The back rail joins the two rear legs of a cabinet stand and holds the cabinet down.

- The legs' joint faces are 882 mm apart. Measured from the rail's outer face, each leg has mortises centred at 11 and 29 mm, 36 and 18 mm deep. They are 10.2 mm wide and 24.2 mm high, at the rail's mid-height.
- A side rail enters each leg at a right angle, through matching mortises.
- The cabinet's bottom is 22 mm thick and lies on the rail. It takes four 4 × 40 mm wood screws from below, 115 and 345 mm either side of the middle and 29 mm in from the outer face.
- A corner block is screwed to the inner face 384 mm either side of the middle. Its 4 mm screws go 20 mm into the rail.
- Load: 600 N spread along the rail, and 69 Nm at each end when the stand is pushed sideways.
- Crates pass underneath, so height is wanted below it.
- Quantity: 20 a year.

Height below the rail is wanted, so it is only 38 mm high and gets its stiffness from a width of 42 mm. It is planed beech under a tinted lacquer. At the inner screw bores, 600 N gives about 8 MPa.

The end moment matters more. Two tenons of 10 × 24 mm see 69,000 / 1,920 = 36 MPa, against about 100 MPa for beech. Their ends are sawn at 45°, which keeps them clear of the side rail's tenons inside the leg. A slot cutter clears the 8 mm between them.

A 40 mm screw through the full height would enter the cabinet by only 2 mm. Each hole is therefore counterbored 10 mm wide and 12 mm deep from below, and the screw reaches 14 mm into the 22 mm bottom. Pilots of 2.8 mm in the inner face take the block screws.

The part in OpenSCAD (millimetres):

```openscad
// Back rail.

$fn = 96;

PILOT = 0.7;  // of a wood screw's diameter
SCREW_D = 4;
CLEARANCE = 4.5;
FIXING_X = [-345, -115, 115, 345];  // screws into the cabinet's bottom
STAND_W = 984;
RAIL_H = 38;
RAIL_W = 42;
REAR_LEG = 54;
REAR_PROUD = 3;
// twin tenons, mitred in the leg
TENON_W = 10;
TENON_H = 24;
TENON_INSET = 6;
TENON_GAP = 8;
MITRE_GAP = 0.5;
BLOCK_ARM = 20;
BLOCK_SCREW_AT = 66;
STAND_SCREW_L = 40;
// from the rail's outer face
STAND_SCREW_IN = 29;
SINK_D = 10;
SINK_DEPTH = 12;
REAR_IN = REAR_LEG - REAR_PROUD;
TENON_L = RAIL_W - MITRE_GAP;
TENON_Y = [for (n = [0:1]) -TENON_INSET - TENON_W / 2 - n * (TENON_W + TENON_GAP)];
BACK_RAIL_L = STAND_W - 2 * REAR_IN;
BLOCK_SCREW_X = STAND_W / 2 - RAIL_W - BLOCK_SCREW_AT;
LONG_PILOTS = [-BLOCK_SCREW_X, BLOCK_SCREW_X];
BLOCK_PILOT = STAND_SCREW_L - BLOCK_ARM + 1;
eps = 0.01;

length = BACK_RAIL_L;
block_screws = LONG_PILOTS;
case_screws = FIXING_X;

module tenons(y) {
    inner = y - TENON_W / 2;
    outer = y + TENON_W / 2;
    short = length / 2 + TENON_L + inner;
    long = length / 2 + TENON_L + outer;
    linear_extrude(TENON_H, center = true)
        polygon([[-short, inner], [short, inner], [long, outer], [-long, outer]]);
}

module block_pilot() {
    rotate([-90, 0, 0])
        translate([0, 0, -eps])
            cylinder(d = PILOT * SCREW_D, h = BLOCK_PILOT + eps);
}

// Sunk and countersunk from the underside, at z = 0.
module case_screw_hole() {
    translate([0, 0, -eps])
        cylinder(d = SINK_D, h = SINK_DEPTH + eps);
    translate([0, 0, SINK_DEPTH - eps]) {
        cylinder(d = CLEARANCE, h = RAIL_H - SINK_DEPTH + 2 * eps);
        // 90 degree countersink, twice the screw's diameter
        cylinder(r1 = SCREW_D + eps, r2 = 0, h = SCREW_D + eps);
    }
}

module rail() {
    difference() {
        union() {
            translate([-length / 2, -RAIL_W, -RAIL_H / 2])
                cube([length, RAIL_W, RAIL_H]);
            for (y = TENON_Y)
                tenons(y);
        }
        for (x = block_screws)
            translate([x, -RAIL_W, 0])
                block_pilot();
        for (x = case_screws)
            translate([x, -STAND_SCREW_IN, -RAIL_H / 2])
                case_screw_hole();
    }
}

rail();
```
